- Steadies the upper end of a gyro's vertical gimbal axis in the roof of its box.
- Datum: the gimbal axis and the roof plate's upper face. The plate is 12 mm thick with a 52 mm hole.
- Bearing: 42 mm outside, 12 mm wide, pressed on the gimbal's journal. It spans from 9 mm below the datum face to 3 mm above it.
- The reducer at the bottom fixes the axis in place and height. The roof hole may be up to 0.5 mm off that axis, and the bearing's height may vary by 3 mm either way.
- Four M5 threads in the roof on a 66 mm circle.
- A deck lies 22 mm above the roof.
- Radial load 0.55 kN, no thrust.
- One a year, in a dry closed box.

The axis is already fixed from below, so this part must follow it, not force it. Its spigot is 51 mm across in the 52 mm hole, and the screw holes are 6 mm for M5. The housing finds its place on the bearing, and only then are the screws tightened. Friction under the flange holds the 0.55 kN.

Height is left free in the same way. The 42 mm bore runs straight through, 18 mm long for a 12 mm bearing, so the outer ring can slide 3 mm up or down. A shoulder would load the bearing against the reducer.

The flange is 80 mm across and 6 thick; with screw heads it stands 11 mm high, half the space under the deck. The spigot's wall is 4.5 mm.

It is turned from 6061-T6 bar, with bore and spigot cut in one chucking. Chamfers at both mouths help the bearing in.

CAD program (build123d, mm):

```python
"""Top housing."""

from functools import cache
from math import cos, radians, sin
from build123d import *

def polar(r, angle, centre=(0, 0)):
    return centre[0] + r * cos(radians(angle)), centre[1] + r * sin(radians(angle))


def ring_of(r, count, start=0):
    return [polar(r, start + 360 * k / count) for k in range(count)]


BOX_PLATE_T = 12
MAIN_BEARING = (20, 42, 12)
HOUSING_D = 52
HOUSING_SCREWS = ring_of(33, 4, 45)
HOUSING_FLANGE = (80, 6)
HOUSING_PLAY = 1


def rod(d, z0, z1, mode=Mode.ADD):
    with Locations((0, 0, (z0 + z1) / 2)):
        Cylinder(d / 2, abs(z1 - z0), mode=mode)


def bore(d, z0, z1, points=((0, 0),)):
    with Locations(*points):
        rod(d, z0, z1, Mode.SUBTRACT)


def turned(points, mode=Mode.ADD):
    """Revolves (r, z) about Z; a third number chamfers that corner."""
    out = []
    for before, here, after in zip([points[-1], *points], points, [*points[1:], points[0]]):
        corner = Vector(here[:2])
        out += [corner + (Vector(n[:2]) - corner).normalized() * here[2] for n in (before, after)] if len(here) > 2 else [corner]
    revolve(Face(Wire.make_polygon([(p.X, 0, p.Y) for p in out])), Axis.Z, mode=mode)


@cache
def make_top_housing():
    with BuildPart() as p:
        r, (d, t), seat = (HOUSING_D - HOUSING_PLAY) / 2, HOUSING_FLANGE, MAIN_BEARING[1] / 2  # H7 right through: the outer ring floats 3 each way
        turned([(seat, -BOX_PLATE_T, 0.5), (r, -BOX_PLATE_T, 0.6), (r, 0), (d / 2, 0, 0.5), (d / 2, t, 0.5), (seat, t, 0.5)])
        bore(5 + HOUSING_PLAY, 0, t, HOUSING_SCREWS)
    return p.part


result = make_top_housing()
```
